A cast box holds the controller of a fire water cannon. Design its lid; we need 1,000 a year.

The box's rim is flat, 224 × 94 mm with 7 mm corner radii. Eight M4 threads, 9 mm deep, lie at x = ±35 and ±105, y = ±40 from its middle. A soft gasket, 2 mm thick, lies on the rim and has to be pressed to 1.6 mm all the way round. It pushes back with an estimated 2.5 N per millimetre of rim.

Nothing is mounted on the lid, and nothing inside touches it. Above the pressed gasket the cover's sloping side leaves about 10 mm at the outer edge, for lid and screw heads together. Spray and condensation drip on it. A technician takes it off with a hex key to reach the fuse.

The rim is flat, so a flat plate does: no flange, no bend. It is laser cut from 5052-H32 sheet, which resists damp bare, to the rim's own outline with eight 4.5 mm holes.

The thickness has to keep the gasket pressed between screws. The longest gap is 80 mm, across the short ends. Taken as a strip 12 mm wide and clamped at both screws, a 3 mm plate bows there by 2.5 × 80⁴ / (384 × 70,000 × 27) = 0.14 mm. The gasket is squeezed by 0.4 mm, so at least 0.26 mm of that remains in the middle. A 2 mm plate is 3.4 times as soft and would give up about half of the squeeze there.

With M4 button heads 2.2 mm high, lid and screws take 5.2 mm of the 10 mm above the gasket. Screws 12 mm long reach 7.4 mm into the box.

The part in CadQuery (millimetres):

```python
"""Box lid."""

import cadquery as cq

BOX_SIZE = (224, 94, 66)
BOX_R = 7
BOX_SCREW = 4
BOX_PITCH = (70, 80)
LID_T = 3
CLEARANCE = {3: 3.4, 4: 4.5, 5: 5.5}

result = (
    cq.Workplane("XY")
    .box(*BOX_SIZE[:2], LID_T, centered=(True, True, False))
    .edges("|Z")
    .fillet(BOX_R)
    .faces(">Z")
    .workplane(origin=(0, 0, LID_T))
    .rarray(*BOX_PITCH, 4, 2)
    .hole(CLEARANCE[BOX_SCREW])
)
```
